- This piece closes the rear end of a robot's counterbalance cylinder and passes the pull from the barrel to the eye that anchors it.
- Barrel: steel tube, 114.3 mm outside, 90 mm bore.
- Eye: a steel block on the axis, whose foot is 96 × 54 mm.
- This end is never taken apart in service.
- The oil is on the rod side of the piston. Behind the piston there is air, which must breathe through an M8×1 filter with a 10 mm hexagon.
- Pull: 98 kN at most in work, 150 kN when the burst disc opens.
- Workshop air, 10 to 55 °C.
- Annual need: 800.

This end is never opened, so the barrel and the eye are welded on, and the bottom must be weldable and locate itself. I turn a disc from S355, 20 mm thick, with a spigot 4 mm long and 89.8 mm across that centres it in the 90 mm bore.

Its diameter of 124 mm leaves nearly 7 mm, less a 1 mm chamfer, outside the corners of the eye's foot for the eye's weld. The eye's foot is 96 mm long and so reaches over the barrel's wall at both ends, which gives the pull a short way through the disc. At 150 kN the mean shear round the foot is 150,000 / (300 × 20) = 25 N/mm².

Only air stands behind it, so it needs no seal. The breather's hole goes right through, 38 mm off the axis. There it clears the eye's flat side by 7 mm and still opens inside the barrel.

Both welds need grooves. Round the barrel, a square ledge would have a flat 3.85 mm wide and take a fillet with a throat of only 2.7 mm. At 98 kN that would carry 98,000 / (π × 114.3 × 2.7) = 101 N/mm², too much for a fillet whose pull swings at every stroke. So I bevel the disc at 45°, from 8 mm inside the barrel's outer face out to the rim. The barrel's end stays square, and the groove under it is filled flush with the barrel's outside. With 6 mm of sound throat at a mean diameter of 106 mm, the stress is 49 N/mm².

At the eye, the breather's hexagon leaves only 5 mm for a fillet, whose throat of 3.5 mm would carry 98,000 / (300 × 3.5) = 93 N/mm². I therefore ask the eye's designer to bevel its foot all round, 10 mm at 45°. Filled flush, with 8 mm of sound throat over a mean length of 268 mm, that groove carries 98,000 / (268 × 8) = 46 N/mm² and leaves the breather its room.

The model, in OpenSCAD:

```openscad
// Cylinder bottom.

$fn = 192;

eps = 0.5;
BARREL_D = 114.3;
CYLINDER_BORE = 90;
BARREL_START = 100;

BOTTOM_AT = BARREL_START - 20;
BOTTOM_D = 124;
SPIGOT_D = CYLINDER_BORE - 0.2;
SPIGOT_END = BARREL_START + 4;
EDGE = 1;

// vents the air behind the piston
BREATHER = [0, 38, BOTTOM_AT];
BREATHER_D = 8;
BREATHER_PITCH = 1;
BREATHER_TAP = 10;
BREATHER_DEPTH = 27;

// The weld's groove: a bevel at 45 degrees, which starts 8 inside the barrel's outer face and runs out through the rim
WELD_ROOT = BARREL_D / 2 - 8;
WELD_GROOVE = [
    [WELD_ROOT - 1, BARREL_START + 1],
    [WELD_ROOT + 14, BARREL_START - 14],
    [WELD_ROOT + 14, BARREL_START + 1]
];

module blank() {
    rotate_extrude()
        polygon([
            [0, BOTTOM_AT],
            [BOTTOM_D / 2 - EDGE, BOTTOM_AT],
            [BOTTOM_D / 2, BOTTOM_AT + EDGE],
            [BOTTOM_D / 2, BARREL_START],
            [SPIGOT_D / 2, BARREL_START],
            [SPIGOT_D / 2, SPIGOT_END - EDGE],
            [SPIGOT_D / 2 - EDGE, SPIGOT_END],
            [0, SPIGOT_END]
        ]);
}

// A tapped hole that runs up from z = 0
module tapped_hole(d, depth, tap, pitch) {
    translate([0, 0, -eps])
        cylinder(d = d, h = tap + eps);
    cylinder(d = d - pitch, h = depth);
}

difference() {
    blank();
    rotate_extrude()
        polygon(WELD_GROOVE);
    translate(BREATHER)
        tapped_hole(BREATHER_D, BREATHER_DEPTH, BREATHER_TAP, BREATHER_PITCH);
}
```
